The robot's head turns on a hollow hub in a 3805 double-row bearing (25 × 37 × 10). This plate holds that bearing on top of the chest. Take the turning axis at the plate's underside as datum, y rearward.

The plate rests on the upper edge of an upright bridge, 68 wide and 8 thick, from y 14.25 to 22.25. That edge has M4 threads at x ±26, y 18.25. The servo hangs below. The bearing and hub go in from above, and the outer ring must not lift out. The chest cover's opening can follow the plate's outline; the plate's top stays in view.

Reckon with a 50 N shove at the crown of the head, 290 mm above the bearing's middle, from any side. Yearly need: 30.

A 50 N shove at 290 mm is 14.5 N m, and the bearing must stay square to the servo below. I mill the plate from 6061 and bore the seat with a light press.

It is 11 mm thick: 10 for the bearing and a 1 mm lip that reaches 1.75 mm under the outer ring. The seat is open at the top. Two M4 threads at x ±21.7 take washers whose rims overlap the ring; 1.2 mm of wall is left between thread and seat.

The outline is 68 × 48 mm, with 20 mm corners in front. Where the plate leaves the bridge, about 44 mm of width remains beside the bore, so 14,500 / 895 = 16 MPa. The screws work harder. They stand 4 mm from the bridge's edge and share 3,600 N, so they must be tightened well. Their heads are sunk 7 mm deep, because the top stays in view. The top is painted dark.

The model, in build123d:

```python
"""Neck plate."""

from collections import namedtuple
from build123d import *

Z = Vector(0, 0, 1)
SIDES = (1, -1)
CUT = Mode.SUBTRACT
Holes = namedtuple("Holes", "d depth way points kind", defaults=("plain",))  # kind: plain, tap (through) or blind (tapped)
PITCH = {2: 0.4, 2.5: 0.45, 3: 0.5, 4: 0.7, 5: 0.8, 6: 1, 10: 1.5}
CLEAR = {2: 2.4, 2.5: 2.9, 3: 3.4, 4: 4.5, 5: 5.5, 6: 6.6, 10: 11}


def level(points, z):
    return [(x, y, z) for x, y in points]


Servo = namedtuple("Servo", "width length height nose horn proud circle screw along across")
BIG = Servo(33.5, 58.5, 44, 13.75, 26, 2.6, 22, 2.5, (8, 40), 24)  # bus servo of XM540 size
SMALL = Servo(28.5, 46.5, 34, 11.25, 20.5, 2, 16, 2, (8, 32), 12)  # bus servo of XM430 size
B3805 = (25, 37, 10)
SEAT_PRESS = 0.02
FRAME_T = 8
SEAT_LIP = 1.75
BRIDGE_Y = BIG.width / 2
NECK_Y = BRIDGE_Y - SMALL.width / 2
NECK_PLATE, NECK_T, NECK_SCREWS = (68, 50), 11, [(s * 26, BRIDGE_Y + FRAME_T / 2 - NECK_Y) for s in SIDES]


def rods(d, length, way, points, mode=Mode.ADD):
    with Locations(*(Plane(p, z_dir=way) for p in points)):
        Cylinder(d / 2, length, align=(Align.CENTER, Align.CENTER, Align.MIN), mode=mode)


def drilled(pattern):
    """How deep the drill goes at its full diameter."""
    return pattern.depth + (3 * PITCH[pattern.d] if pattern.kind == "blind" else 0)


def drill(*patterns):
    for h in patterns:
        rods(h.d, h.depth, h.way, h.points, CUT)
        if h.kind == "blind":
            rods(h.d - PITCH[h.d], drilled(h), h.way, h.points, CUT)


def outline(corners):
    """A closed polygon of (u, v) or (u, v, corner radius)."""
    with BuildSketch(mode=Mode.PRIVATE) as sketch:
        points = [c[:2] for c in corners]
        turning = sum(a[0] * b[1] - b[0] * a[1] for a, b in zip(points, points[1:] + points[:1]))
        Polygon(*(points if turning > 0 else points[::-1]), align=None)
        for u, v, *r in corners:
            if r and r[0]:
                fillet(sketch.vertices().sort_by_distance((u, v, 0))[0], r[0])
    return sketch.sketch


def both_ways(half):
    """The corners of an outline that is symmetric about u = 0, from those of its right half."""
    return [*half, *((-c[0], *c[1:]) for c in half[::-1] if c[0])]


def prism(sketch, plane, depth, mode=Mode.ADD):
    extrude(plane * sketch, depth, dir=plane.z_dir, mode=mode)


def turned(profile, mode=Mode.ADD):
    """Revolves corners (radius, z) about z."""
    revolve(Plane.XZ * outline(profile), Axis.Z, mode=mode)


def bearing_seat(size, top, depth):
    """A seat that is open at the top of a plate, with a lead-in, and a lip for the outer ring."""
    r, lip = (size[1] - SEAT_PRESS) / 2, size[1] / 2 - SEAT_LIP
    turned([(0, top), (r + 0.4, top), (r, top - 0.4), (r, top - depth), (lip, top - depth), (lip, 0), (0, 0)], CUT)


NECK_HOLES, NECK_SUNK = Holes(CLEAR[4], NECK_T, -Z, level(NECK_SCREWS, NECK_T)), Holes(8, NECK_T - 4, -Z, level(NECK_SCREWS, NECK_T))
NECK_KEEPERS = Holes(4, NECK_T, -Z, [(s * (B3805[1] / 2 + 3.2), 0, NECK_T) for s in SIDES], "tap")


def neck_plate_outline(more=0.0):
    half, deep = NECK_PLATE[0] / 2 + more, NECK_PLATE[1] / 2 + more
    return outline(both_ways([(half, 2 - deep, 20 + more), (half, deep, 4 + more)]))


with BuildPart() as part:
    prism(neck_plate_outline(), Plane.XY, NECK_T)
    bearing_seat(B3805, NECK_T, B3805[2])
    drill(NECK_HOLES, NECK_SUNK, NECK_KEEPERS)

result = part.part
```
